Four of these windings in series make one phase of a 48 V servo motor, carrying 18 A continuously and 56 A in bursts; at 3,000 rpm each turn gives about 0.35 V rms, and the line-to-line peak in star must stay well under 48 V. Each sits on a bobbin 7.6 mm wide with 48.6 mm of straight length and round ends, in 8.4 mm of height from 0.95 mm above the tooth's root at radius 23.8 mm, with an equal winding on the next tooth 30° away. Both ends leave rearward at height 11.1 mm, 4.6 mm to either side of the middle, through forks from 6.5 mm behind the straight part and a board whose back lies at 12.1 mm; a machine must wind all 72,000 a year.

Voltage sets the turns. Ten a tooth give 40 x 0.35 = 14 V a phase, or 34 V peak between lines, which leaves the drive some voltage for resistance and inductance.

The wire is enamelled copper, 1.6 mm thick: 18 / 2.01 = 9 A/mm². One thick wire lies in fixed places, so a bobbin winder can lay it.

Five turns at 1.7 mm pitch fill the height. Four more lie in the hollows between them, and the last goes on top at the outer end, where the slot is widest. A second turn in that third layer would run into the neighbouring coil. As laid, the closest turns of two coils stay about 0.3 mm apart.

Both ends rise in gentle double bends to their forks and run straight on, reaching 1 mm past the board's back for soldering.

CAD program (CadQuery, mm):

```python
"""Coil. Z points outward along the tooth from its root, Y rearward from the middle of the straight part, and X across the tooth."""

import math
import cadquery as cq

SHEET = 0.5
SHEETS = 96
STACK = SHEET * SHEETS
TOOTH_W = 5.7
BOARD_T = 1.6
WIRE_D, WIRE_PITCH, COIL_LAYERS = 1.6, 1.7, (5, 4, 1)  # turns in each layer
CROSSOVERS = (0, 1.2, 1.4, 2.2)  # how far rear bends stand out: in the first layer, into the second, in it, and into the third
BOBBIN_WALL = 0.9
BOBBIN_H = 10.3
BOBBIN_PLAY = 0.1
BOBBIN_REAR, TAIL_BEND = 10.5, 6.5  # reach behind the stack, and the length in which the wire's ends rise to their forks
BARREL_R = (TOOTH_W + BOBBIN_PLAY) / 2 + BOBBIN_WALL
BARREL_L = STACK + SHEET + BOBBIN_PLAY  # between the centres of its round ends; the stack may come out a sheet longer


def polar(radius, angle):
    return radius * math.cos(math.radians(angle)), radius * math.sin(math.radians(angle))


def crank(start, end, heading):
    """Two equal arcs that set a wire aside and leave its heading as it was."""
    middle = (cq.Vector(start) + cq.Vector(end)) / 2
    first = cq.Edge.makeTangentArc(cq.Vector(start), cq.Vector(heading), middle)
    return [first, cq.Edge.makeTangentArc(middle, first.tangentAt(1), cq.Vector(end))]


BARREL_END = BARREL_L / 2
BOBBIN_END = BARREL_END + BOBBIN_REAR
FORK_X, FORK_Z = BARREL_R + WIRE_D / 2, BOBBIN_H + WIRE_D / 2  # where the wire's two ends lie
LAYER_STEP, TOP_TURN = polar(WIRE_PITCH, 30)[0], (BOBBIN_H + (COIL_LAYERS[0] - 1) * WIRE_PITCH) / 2
COIL_TURNS = [(layer, FORK_X + layer * LAYER_STEP, TOP_TURN - WIRE_PITCH * (count - 0.5 - k if layer % 2 else k)) for layer, count in enumerate(COIL_LAYERS) for k in range(count)]
COIL_TAIL = BOBBIN_END + BOARD_T + 1


def coil_path():
    """From the fork at +X down onto the barrel, round the turns, and up into the fork at -X."""
    line, arc = cq.Edge.makeLine, cq.Edge.makeTangentArc
    forward, rearward = cq.Vector(0, -1, 0), cq.Vector(0, 1, 0)
    rear_ends = [BARREL_END, *[BARREL_END + CROSSOVERS[a[0] + b[0]] for a, b in zip(COIL_TURNS, COIL_TURNS[1:])], BARREL_END]
    forks = [cq.Vector(x, BARREL_END + TAIL_BEND, FORK_Z) for x in (FORK_X, -FORK_X)]
    wire = [line(cq.Vector(FORK_X, COIL_TAIL, FORK_Z), forks[0])]
    wire += crank(forks[0], (FORK_X, BARREL_END, TOP_TURN), forward)
    for k, (_, x, z) in enumerate(COIL_TURNS):
        front = [cq.Vector(side, -BARREL_END, z) for side in (x, -x)]
        rear = cq.Vector(-x, rear_ends[k + 1], z)
        wire += [
            line(cq.Vector(x, rear_ends[k], z), front[0]),
            arc(front[0], forward, front[1]),
            line(front[1], rear),
        ]
        for _, next_x, next_z in COIL_TURNS[k + 1:k + 2]:
            wire.append(arc(rear, rearward, cq.Vector(next_x, rear_ends[k + 1], next_z)))
    wire += crank(rear, forks[1], rearward)
    wire.append(line(forks[1], cq.Vector(-FORK_X, COIL_TAIL, FORK_Z)))
    return cq.Wire.assembleEdges(wire)


result = (
    cq.Workplane("XZ", origin=(FORK_X, COIL_TAIL, FORK_Z))
    .circle(WIRE_D / 2)
    .sweep(coil_path(), transition="transformed")
)
```
